A worn support frame weighing 1.18 kg is hung up by a cord loop. Each end of the cord lies behind the webbing that joins a shoulder pad to the frame, and this part binds the two together.

Heights are from the frame strip's top edge.
- Webbing: two plies, 20 mm wide and 1 mm thick, 7.25 mm apart between their middles. They rise past the strip and lean outward by up to 6 mm. The front ply also begins to lean forward, by up to 2 mm.
- Cord: 8 mm across, upright, touching the rear ply. Its end is sewn to that ply, and the part is sewn to the cord.
- A knot in the cord begins 14 mm up, so the part must fit between 0 and 14 mm.
- Load: half the frame's weight, 6 N, with some snatching.
- It must not chafe the cord, and is sewn in place after the cord has been laid.
- Two per frame, 6,000 a year.

Cord and webbing only need to be kept together under a few newtons, so a soft closed band is enough beside the seams, which take the cord's pull. The band alone would not hold it: it lies loose and the knot is above it, so the cord's end would slip up through it when the frame is hung up. A hard clip would rub the cord.

I use webbing 12 mm wide and 1 mm thick, which fits the 14 mm below the knot. It is cut from the roll with a heated rule, which seals the ends against fraying, then folded into a ring whose ends lap 10 mm for the seam.

Inside, the ring measures 28 × 21.5 mm. The 28 mm takes the 20 mm webbing and its 6 mm of lean. Cord and plies together are 8 + 7.25 + 1 = 16.25 mm deep, and about 18 mm where the front ply leans forward. The rest is slack for drawing the band into place. Its corners are folded to a 4 mm radius, so it has no sharp crease.

The model, in build123d:

```python
"""Top wrap. Binds the cord loop's end to the webbing.
The origin is the middle of the ring, 7 mm above the strip's top edge; y points down, and z to the front."""

import math
from collections import namedtuple
from build123d import *

RIGHT = 1
WEB_T = 1
NARROW = 20
TIGHT = 1.5
PLY = WEB_T + 0.02
WRAP_W = 12


def curve(points):
    """A line through two points, an arc through three, a spline through more."""
    if len(points) > 3:
        return Edge.make_spline(points, parameters=list(range(len(points))))
    return Edge.make_three_point_arc(*points) if len(points) == 3 else Edge.make_line(*points)


def closed(faces):
    """The solid that faces shut in."""
    solid = Solid(Shell(faces))
    return solid if solid.volume > 0 else Solid(Shell([-face for face in faces]))


def handed(point, side):
    x, y, z = Vector(point)
    return Vector(side * x, y, z)


Course = namedtuple("Course", "points runs faces folds side")
Fold = namedtuple("Fold", "axis ahead onward way angle radius reach")


def course(rows, half, side=RIGHT, flat=1.6, ends=8):
    """A strap's way: straight runs between rows (point, largest radius, facing of the next run), joined by folds as round as there is room for.
    A run without a facing lies as a straight strap falls. half: half the width; flat, ends: the least straight between two folds, and at each end."""
    rows = [(*r, None, None)[:3] for r in rows]
    points = [handed(r[0], side) for r in rows]
    runs = [(b - a).normalized() for a, b in zip(points, points[1:])]
    square = lambda k: (handed(rows[k][2], side) - runs[k] * handed(rows[k][2], side).dot(runs[k])).normalized()
    is_tight = lambda k: (rows[k][1] or 9) < 5

    def fall(face, span, twists):
        for k, twist in zip(span, twists):
            change = (runs[k] - runs[k - 1]).normalized()
            face = change * (2 * face.dot(change)) - face
            yield (face := face * math.cos(twist) + runs[k].cross(face) * math.sin(twist))

    faces, last = [square(0)], len(runs) - 1
    for key in sorted(({k for k in range(1, last + 1) if rows[k][2] is not None} | {last}) - {0}):
        span = range(len(faces), key + 1)
        twists = [0] * len(span)
        if rows[key][2] is not None:
            fallen = list(fall(faces[-1], span, twists))[-1]
            twist = math.atan(fallen.cross(square(key)).dot(runs[key]) / fallen.dot(square(key)))
            shares = [(runs[k] - runs[k - 1]).length * (1e-6 if is_tight(k) else 1) for k in span]
            twists = [twist * share / sum(shares) * (-1) ** (key - k) for k, share in zip(span, shares)]
        faces += list(fall(faces[-1], span, twists))
    folds = []
    for k in range(1, last + 1):
        axis = faces[k - 1].cross(faces[k]).normalized()
        axis *= math.copysign(1, axis.dot(faces[k].cross(runs[k])))
        ahead, onward = axis.cross(faces[k - 1]), axis.cross(faces[k])
        folds.append(Fold(axis, ahead, onward, math.copysign(1, onward.dot(faces[k - 1])), math.radians(ahead.get_angle(onward)), 0, 0))
    edges = [track(Course(points, runs, faces, folds, side), k * half) for k in (-1, 1)]
    taken = [ends, *(rows[k][1] * math.tan(f.angle / 2) / f.ahead.dot(runs[k - 1]) if is_tight(k) else None for k, f in enumerate(folds, 1)), ends]
    for k, fold in enumerate(folds, 1):
        room = min(((e[j + 1] - e[j]).dot(runs[j]) - flat - (taken[other] or 0)) / (1 + (taken[other] is None)) * way.dot(runs[j])
                   for e in edges for j, other, way in ((k - 1, k - 1, fold.ahead), (k, k + 1, fold.onward)))
        radius = rows[k][1] if is_tight(k) else min(rows[k][1] or 300, room / math.tan(fold.angle / 2))
        folds[k - 1] = fold._replace(radius=radius, reach=radius * math.tan(fold.angle / 2))
    return Course(points, runs, faces, folds, side)


def track(way, across):
    """The corners of a line that lies so far beside the middle of a course: one size, or one for each row."""
    across = across if isinstance(across, list) else [across] * len(way.points)
    sides = [face.cross(run) for face, run in zip(way.faces, way.runs)]
    steps = [sides[0], *(f.axis * (2 / f.axis.dot(a + b)) for f, a, b in zip(way.folds, sides, sides[1:])), sides[-1]]
    return [p + step * (w * way.side) for p, step, w in zip(way.points, steps, across)]


def seam(way, across, lift, trim=(0, 0)):
    """That line, lifted off the course and cut short by trim at its ends: the points of each run and each fold in turn."""
    corners = track(way, across)
    cut = lambda k, j, run, by: corners[k] + (corners[j] - corners[k]) * (by / abs((corners[j] - corners[k]).dot(run)))
    spans, start = [], cut(0, 1, way.runs[0], trim[0]) + way.faces[0] * lift
    for k, f in enumerate(way.folds, 1):
        before, after = corners[k] - corners[k - 1], corners[k + 1] - corners[k]
        m0, m1 = before.dot(f.axis) / before.dot(f.ahead), after.dot(f.axis) / after.dot(f.onward)
        centre, length, arc = corners[k] - f.ahead * f.reach + way.faces[k - 1] * (f.way * f.radius), f.radius * f.angle, []
        for t in (i / 8 for i in range(9)):
            along = (1 - t) ** 2 * m0 * (t * length - (1 + 2 * t) * f.reach) + t * t * m1 * ((3 - 2 * t) * f.reach + (t - 1) * length)
            face = way.faces[k - 1] * math.cos(t * f.angle) - f.ahead * (f.way * math.sin(t * f.angle))
            arc.append(centre + f.axis * along + face * (lift - f.way * f.radius))
        spans += [[start, arc[0]], arc]
        start = arc[-1]
    return [*spans, [start, cut(-1, -2, way.runs[-1], trim[1]) + way.faces[-1] * lift]]


def layer(way, edges, low, high, trim=(0, 0), corner=0):
    """One thickness of cloth or foam along a course, between two edges, its ends rounded by corner."""
    lines = [seam(way, across, lift, trim) for across, lift in ((edges[0], low), (edges[1], low), (edges[1], high), (edges[0], high))]
    skin = [Face(Wire.make_polygon([line[end][end] for line in lines])) for end in (0, -1)]
    for one, other in zip(lines, lines[1:] + lines[:1]):
        skin += [Face(Wire.make_polygon([*a, *b[::-1]])) if len(a) == 2 else Face.make_surface_from_curves(curve(a), curve(b)) for a, b in zip(one, other)]
    solid = closed(skin)
    tips = [(lines[i][end][end] + lines[3 - i][end][end]) / 2 for end in (0, -1) for i in (0, 1)]
    return solid.fillet(corner, [min(solid.edges(), key=lambda e: (e.center() - tip).length) for tip in tips]) if corner else solid


def cloth(way, edges, low, high, trim=(0, 0), corner=0):
    with BuildPart() as piece:
        add(layer(way, edges, low, high, trim, corner))
    return piece.part


def ring_way(length, gap, lap=10, radius=TIGHT):
    """A strap closed to a flat ring, length x gap inside, whose ends lap."""
    x, z = (length + WEB_T) / 2, (gap + WEB_T) / 2
    spots = [(x, -z), (x, z), (-x, z), (-x, -z - PLY)]
    return course([((-lap / 2, 0, -z), None, (0, 0, 1)), *(((u, 0, v), radius) for u, v in spots), ((lap / 2, 0, spots[-1][1]),)], 1)


def wrap_way():
    return ring_way(NARROW + 8, 21.5, radius=4)


way = wrap_way()
width = WRAP_W
thick = WEB_T

result = cloth(way, (-width / 2, width / 2), -thick / 2, thick / 2)
```
